Under the belt of a cart's conveyor, where no tool reaches from above once the conveyor is on, two feet must each join a 40 mm wide rail to the deck 20 mm below it and let go again from the side. A steel peg 12 mm in diameter stands 18.5 mm out of the deck at each place, with a neck 9 mm in diameter and 8.5 mm long centred 10 mm above the deck. It rises from an 18 mm post, on whose shoulder the deck rests, a 3 mm aluminium sheet with a 14 mm hole for the peg. The rail can take M8 screws from above, on its centreline, before the conveyor is lowered. Each foot carries up to 550 N with a tote at the belt's end, is in plain sight, and is needed 400 times a year.

The foot has to stay with the rail and lock on the peg. Two M8 threads, 32 mm apart along the rail, take the screws from above on the bench. A 13 mm bore between them drops over the 12 mm peg, with a 1 mm chamfer at its lower edge to find it.

A third M8 thread runs in from one side at half height. Its set screw enters the peg's neck, which is 8.5 mm long for an 8 mm screw, so the conveyor can't lift. With a 20 mm screw on the neck, the outer end lies 0.5 mm below the surface.

A diameter of 50 mm holds all three threads and gives the rail a broad seat. Below, only the post backs the thin deck, so the load may all pass through a ring between the bore's 15 mm mouth and the post's 18 mm: 550 N on 78 mm² is 7 MPa, which aluminium bears easily. The part is turned from 6061-T6 bar, faced to 20 mm, drilled and tapped in a jig, and polished because it shows.

CAD program (FreeCAD, mm):

```python
"""Rear standoff. Screwed under the long rail; its locking screw comes in along x"""

import FreeCAD as App
import Part
from FreeCAD import Vector

LEAD_IN = 0.5
PEG_D = 12
STANDOFF_D = 50
STANDOFF_H = 20
PEG_BORE = PEG_D + 1
STANDOFF_SCREWS = 32


def plain_standoff(bore):
    standoff = Part.makeCylinder(STANDOFF_D / 2, STANDOFF_H)
    rims = [e for e in standoff.Edges if isinstance(e.Curve, Part.Circle)]
    standoff = standoff.makeChamfer(LEAD_IN, rims)
    return standoff.cut(Part.makeCylinder(bore / 2, STANDOFF_H + 2, Vector(0, 0, -1)))


standoff = plain_standoff(PEG_BORE)
bottom = [e for e in standoff.Edges
          if isinstance(e.Curve, Part.Circle) and abs(e.CenterOfMass.z) < 1e-4]
standoff = standoff.makeChamfer(1, [min(bottom, key=lambda e: e.Curve.Radius)])

holes = [Part.makeCylinder(8 / 2, STANDOFF_H + 2, Vector(0, y, -1))
         for y in (-STANDOFF_SCREWS / 2, STANDOFF_SCREWS / 2)]
holes.append(Part.makeCylinder(8 / 2, STANDOFF_D, Vector(0, 0, STANDOFF_H / 2), Vector(1, 0, 0)))
for hole in holes:
    standoff = standoff.cut(hole)

result = standoff
Part.show(result)
```
